- Three parallel bars carry the battery tray of an underwater vehicle; 15 are needed a year.
- Each spans 1170 mm between the facing sides of two aluminium frames, 40 mm thick, that can be drilled.
- Datum: the tray's underside. The bar lies against it; fixed foam blocks begin 41 mm below. Foam strips leave 120 mm of width.
- The middle bar has the most to carry: about 230 kg spread along its length, at 1.5 times its weight during a crane lift, so 3.4 kN.
- The batteries cover the tray except for the last 106 mm at the aft end, the only place where it can be reached from above once they are in.
- Flooded with sea water; pressure acts all round.

Treated as simply supported, the middle bar sees 3.4 kN × 1170 / 8 = 497 N·m. A 40 mm square bar has a section modulus of 10,667 mm³, so the stress is 47 MPa, low for 6061-T6. The 41 mm above the foam sets the height. On its own the bar would sag about 5 mm in the lift, so it settles on the foam, which then carries part of the load.

Square stock needs only sawing to length, drilling and tapping. Each end has one M12 thread, 28 mm deep, for a screw through the frame. The bars therefore add nothing to the frames' outline and are clamped square against their faces.

The tray is screwed down only where it stays within reach: two M6 threads in the top face, 50 and 80 mm from the aft end. The weight of the batteries keeps the rest of it on the bar.

The part in FreeCAD (millimetres):

```python
"""Battery bar.

x points forward and counts from the vehicle's nose: the bar runs from -3715 (aft) to -2545.
z points up from the bar's axis: the tray's underside is at z = 20.
"""

import FreeCAD as App
import Part
from FreeCAD import Vector

FRAME = 40
FRAMES = {"fore battery": -2505, "aft battery": -3715}     # their forward faces
BEARER = 40
PITCH = {6: 1, 12: 1.75}
SIDES = (1, -1)                                # the ways that the fore and aft ends face


def drill(part, point, way, d, depth, above=1):
    """Cut a hole from point, against the way that its face points."""
    return part.cut(Part.makeCylinder(d / 2, depth + above, point - way * depth, way))


def tapped(part, point, way, screw, depth):
    """A hole with its thread's diameter and depth, and the tap drill's below it."""
    pitch = PITCH[screw]
    part = drill(part, point, way, screw, depth)
    return drill(part, point, way, screw - pitch, depth + 3 * pitch)


def aft_face(frame):
    return FRAMES[frame] - FRAME


BAY = aft_face("fore battery"), FRAMES["aft battery"]
TRAY_SCREWS = BAY[1] + 50, BAY[1] + 80             # behind the batteries, which hold down the rest of the tray

fore, aft = BAY
bar = Part.makeBox(fore - aft, BEARER, BEARER, Vector(aft, -BEARER / 2, -BEARER / 2))
for x, way in zip(BAY, SIDES):
    bar = tapped(bar, Vector(x, 0, 0), Vector(way, 0, 0), 12, 28)
for x in TRAY_SCREWS:
    bar = tapped(bar, Vector(x, 0, BEARER / 2), Vector(0, 0, 1), 6, 18)

result = bar
Part.show(result)
```
